A spring presses a motor's pinion into its rack. The spring sits on a long M6 screw, and this part is the fixed anchor that the screw is threaded into. 900 are needed a year.

- It stands on a flat aluminium plate, 10 mm thick, that can be tapped.
- The screw's axis is parallel to the plate, 21 mm above it.
- The screw pulls with 92 N in use, and is turned to set the spring. A lock nut bears on the face toward the spring.
- On that same side, the motor's 4 mm base plate lies on the mounting plate and swings to within 6.4 mm of the anchor's middle plane. It also runs past the anchor's end toward the pinion, and there swings to within 15.7 mm of the screw's axis.
- Screws are reached from above only.
- Workshop dust, some vibration.

With 92 N at 21 mm, the tipping moment is only 1.9 N m, so a plain aluminium block does. It is sawn from flat bar and drilled in a jig, with no milling.

The block is 12 mm thick. Half of that is 6 mm, which just clears the swinging base plate. It also gives the M6 screw 12 mm of thread, twice its diameter, as suits aluminium that is adjusted now and then.

Two M5 screws pass straight down through the block, 19 mm apart, one on each side of the spring screw. Their holes leave 3.75 mm of metal to its thread. Resisting the tipping over half the thickness costs each about 160 N.

A length of 30 mm gives those holes an edge, and clears the base plate at the end toward the pinion by 0.7 mm. A height of 28 mm leaves 4 mm above the thread.

The model, in build123d:

```python
"""Spring block. It stands on z = 0; x and y count from the pinion's axis, and the spring lies toward +x."""

from collections import namedtuple
from math import radians, tan
from build123d import *

DOWN = (0, 0, -1)
LEFT = (-1, 0, 0)
CUT = Mode.SUBTRACT
Holes = namedtuple("Holes", "mouths way d depth kind blind sink", defaults=("drill", False, 0))
PITCH = {3: 0.5, 4: 0.7, 5: 0.8, 6: 1, 8: 1.25, 10: 1.5}
CLEAR = {3: 3.4, 4: 4.5, 5: 5.5, 6: 6.6, 8: 9}
SPRING_Y = -62
SPRING_Z = 21
SPRING_BLOCK_X, SPRING_BLOCK_W, SPRING_BLOCK_L, SPRING_BLOCK_H = -16, 12, 30, 28
SPRING_BLOCK_SCREWS = [(SPRING_BLOCK_X, SPRING_Y + s * 9.5) for s in (-1, 1)]
SPRING_BLOCK_HOLES = [Holes([(x, y, SPRING_BLOCK_H) for x, y in SPRING_BLOCK_SCREWS], DOWN, CLEAR[5], SPRING_BLOCK_H),
                      Holes([(SPRING_BLOCK_X + SPRING_BLOCK_W / 2, SPRING_Y, SPRING_Z)], LEFT, 6, SPRING_BLOCK_W, "tap")]


def facing(at, way):
    """The place at a point, with its z along a way."""
    return Plane(at, z_dir=way).location


def pegs(points, way, d, length, mode=Mode.ADD):
    """Cylinders that start at the points and run along a way."""
    with Locations(*[facing(p, way) for p in points]):
        Cylinder(d / 2, length, align=(Align.CENTER, Align.CENTER, Align.MIN), mode=mode)


def cones(points, way, d0, d1, length, mode=Mode.ADD):
    with Locations(*[facing(p, way) for p in points]):
        Cone(d0 / 2, d1 / 2, length, align=(Align.CENTER, Align.CENTER, Align.MIN), mode=mode)


def drill_point(d):
    return d / 2 / tan(radians(59))


def drill(table):
    """Cuts a table of holes. A blind thread is drilled three pitches deeper, a blind reamed hole 0.5."""
    for row in table:
        pegs(row.mouths, row.way, row.d, row.depth, CUT)
        if row.blind:
            core, depth = (row.d - PITCH[row.d], row.depth + 3 * PITCH[row.d]) if row.kind == "tap" else (round(row.d) - 0.2, row.depth + 0.5)
            pegs(row.mouths, row.way, core, depth, CUT)
            cones([Vector(p) + Vector(row.way) * depth for p in row.mouths], row.way, core, 0, drill_point(core), CUT)
        if row.sink:
            cones(row.mouths, row.way, row.sink, row.d, (row.sink - row.d) / 2, CUT)


with BuildPart() as post:
    with Locations((SPRING_BLOCK_X, SPRING_Y, SPRING_BLOCK_H / 2)):
        Box(SPRING_BLOCK_W, SPRING_BLOCK_L, SPRING_BLOCK_H)
    drill(SPRING_BLOCK_HOLES)

result = post.part
```
